A motorcycle's throttle drum is a flat disc, 36 mm across and centred 2.5 mm off its shaft; this part closes the disc's outer face to form the groove for two 1.5 mm cables, which arrive 1.8 mm outside that face and should wrap at about 15 mm radius from the disc's centre. It is spot welded to the disc and fits over the shaft's 7 mm end, whose two flats are 5 mm apart and lie 8 degrees clockwise from the offset direction as seen from the disc, and a riveted head 8.5 mm across will press on it there. Two 6 mm barrel nipples pass through disc and part, 13.5 mm from the disc's centre and 30 degrees to either side of the offset; each may pull with 200 N, outdoors, and 200,000 parts are needed a year.

The groove needs a floor at the right radius and a mouth that catches a cable arriving slightly off line. One dished sheet gives both. I press it from 1 mm DC01 steel and zinc plate it.

The middle is flat to 25 mm across, so it lies on the disc. From there the sheet rises at 60 degrees, which seats the cable's centre at about 15.2 mm radius. The rim ends level with the disc's edge and leaves a mouth 3.2 mm wide, about twice the cable. Bends of 2 mm radius at mid-sheet suit a single draw.

The shaft hole is 7.1 mm with flats 5.1 mm apart; riveting swells the shaft's end into it. The nipple holes are 6.2 mm and cut across the bend, so they are pierced after forming, or the draw would pull them out of shape. Even if this sheet took a whole 200 N alone, the nipple would press on it with only 200 / (6 x 1) = 33 MPa.

CAD program (CadQuery, mm):

```python
"""Drum cheek. The shaft's axis is z and the disc's outer face lies at z = 0; the sheet rises from it towards -z. The disc's centre is offset along +x."""

from math import cos, radians, sin, tan
import cadquery as cq

SHUT = 8
TANG = 7
TANG_FLAT = 2.5
CHEEK_T = 1
DRUM, DRUM_OFFSET, DISH, DISH_DEPTH, DISH_SLOPE, DISH_R = 36, 2.5, 25, 3.2, 60, 2
NIPPLE = 6.2
NIPPLE_R = 13.5
NIPPLE_ANGLE = 30


def tang_hole(play=0.1):
    """The hole for the shaft's two flats; riveting swells the tang into it."""
    flats = cq.Workplane("XY").rect(2 * TANG, 2 * TANG_FLAT + play).extrude(-2 * DISH_DEPTH)
    return (
        cq.Workplane("XY")
        .circle((TANG + play) / 2)
        .extrude(-2 * DISH_DEPTH)
        .intersect(flats)
        .rotate((0, 0, 0), (0, 0, 1), -SHUT)
    )


def dish(rim):
    """The cheek's sheet, out to the radius rim."""
    slope = radians(DISH_SLOPE)
    bend = DISH_R * tan(slope / 2)
    foot, run = DISH / 2 + bend, DISH_DEPTH / tan(slope)
    flat = foot + run + bend
    low, high = -CHEEK_T / 2, -CHEEK_T / 2 - DISH_DEPTH
    inner, outer = DISH_R - CHEEK_T / 2, DISH_R + CHEEK_T / 2

    def upper_bend(r):
        return (DISH / 2 + r * sin(slope), low - DISH_R + r * cos(slope))

    def lower_bend(r):
        return (flat - r * sin(slope), high + DISH_R - r * cos(slope))

    return (
        cq.Workplane("XZ", origin=(DRUM_OFFSET, 0, 0))
        .moveTo(0, low + CHEEK_T / 2)
        .lineTo(DISH / 2, low + CHEEK_T / 2)
        .tangentArcPoint(upper_bend(outer), relative=False)
        .lineTo(*lower_bend(inner))
        .tangentArcPoint((flat, high + CHEEK_T / 2), relative=False)
        .lineTo(rim, high + CHEEK_T / 2)
        .lineTo(rim, high - CHEEK_T / 2)
        .lineTo(flat, high - CHEEK_T / 2)
        .tangentArcPoint(lower_bend(outer), relative=False)
        .lineTo(*upper_bend(inner))
        .tangentArcPoint((DISH / 2, low - CHEEK_T / 2), relative=False)
        .lineTo(0, low - CHEEK_T / 2)
        .close()
        .revolve(360, (0, 0, 0), (0, 1, 0))
    )


nipple_holes = (
    cq.Workplane("XY", origin=(DRUM_OFFSET, 0, 0))
    .polarArray(NIPPLE_R, -NIPPLE_ANGLE, 2 * NIPPLE_ANGLE, 2)
    .circle(NIPPLE / 2)
    .extrude(-2 * DISH_DEPTH)
)

cheek = dish(DRUM / 2).cut(tang_hole()).cut(nipple_holes)

result = cheek
```
